A brace senses when the wearer stands on her foot, by a thin sensor foil in the shoe. The foil lies between two equal layers; design that layer.

Datum: the point under the ankle, x across, y toward the heel.
- Foil: 0.5 mm thick. Its sensing discs are 22 mm across, at (±13, 36) and (±22, -110). Its conductors run along the middle between heel and forefoot, in a strip 12 mm wide. A flat tail leaves sideways between y = 22 and 29.
- Stirrup: 38 mm webbing passes under the lower layer at y = 0 and turns up on both sides. Its inner faces meet the sole 30.8 mm from the centre and lean outward by 8° as they rise, with 8 mm bends.
- The pad goes into an ordinary shoe, left or right, under the wearer's foot.
- The layers are bonded to the foil, and the lower one is sewn to the stirrup.
- It must pass pressure on to the discs and stand sweat and rubbing.
- 200 a year.

Leather bends with the shoe, takes stitches and lets the foot's pressure through. Each layer is 2 mm thick, so the pad with its foil adds 4.5 mm in the shoe. Laser cutting needs no die for 200 a year.

The outline is symmetrical, which lets the same part serve as upper or lower layer and in either shoe. It is 225 mm long and about 83 mm wide at the forefoot, with leather all round the discs.

At the stirrup both sides are notched, 40 mm long for the 38 mm webbing. The notches reach in to 22.8 mm from the centre, about 1 mm inside the place where the webbing's bends begin. Without them the layer's edges would ride up the bends and lift off the sole. The waist that is left, 46 mm wide, still covers the foil's conductors. The tail leaves just behind the notch.

The model, in OpenSCAD:

```openscad
// Insole.

$fn = 360;

SIDES = [-1, 1];
ANKLE_CONE = [39, 8];
STIRRUP_WIDE = 38;
STIRRUP_R = 8;
SOLE_Z = -58;
INSOLE = [[-28, 60, 26], [-31, -40, 200], [-44, -118, 70], [-24, -165, 22], [24, -165, 22], [44, -118, 70], [31, -40, 200], [28, 60, 26]];  // [x, y, radius]
INSOLE_PLY = 2;

STIRRUP_HALF = ANKLE_CONE[0] + SOLE_Z * tan(ANKLE_CONE[1]);  // inside, where its legs meet the sole

function xy(corner) = [corner[0], corner[1]];
function unit(v) = v / norm(v);

// The points of a polygon through corners, each rounded by its radius.
function outline(corners) = [
    for (i = [0 : len(corners) - 1])
        let (
            n = len(corners),
            at = xy(corners[i]),
            radius = corners[i][2],
            back = unit(at - xy(corners[(i + n - 1) % n])),
            on = unit(xy(corners[(i + 1) % n]) - at),
            turn = atan2(cross(back, on), back * on),
            side = sign(turn),
            heading = atan2(back[1], back[0]),
            centre = at - back * radius * tan(abs(turn) / 2) + side * radius * [-back[1], back[0]],
            steps = ceil($fn * abs(turn) / 360)
        )
        for (k = [0 : steps])
            let (a = heading + turn * k / steps)
            centre + side * radius * [sin(a), -cos(a)]
];

module oblong(size, radius) {
    offset(r = radius) offset(delta = -radius) square(size, center = true);
}

module insole_outline() {
    waist = STIRRUP_HALF - STIRRUP_R;
    difference() {
        polygon(outline(INSOLE));
        for (s = SIDES)  // notches for the stirrup
            translate([s * (waist + 60) / 2, 0])
                oblong([60 - waist, STIRRUP_WIDE + 2], 2);
    }
}

linear_extrude(height = INSOLE_PLY) insole_outline();
```
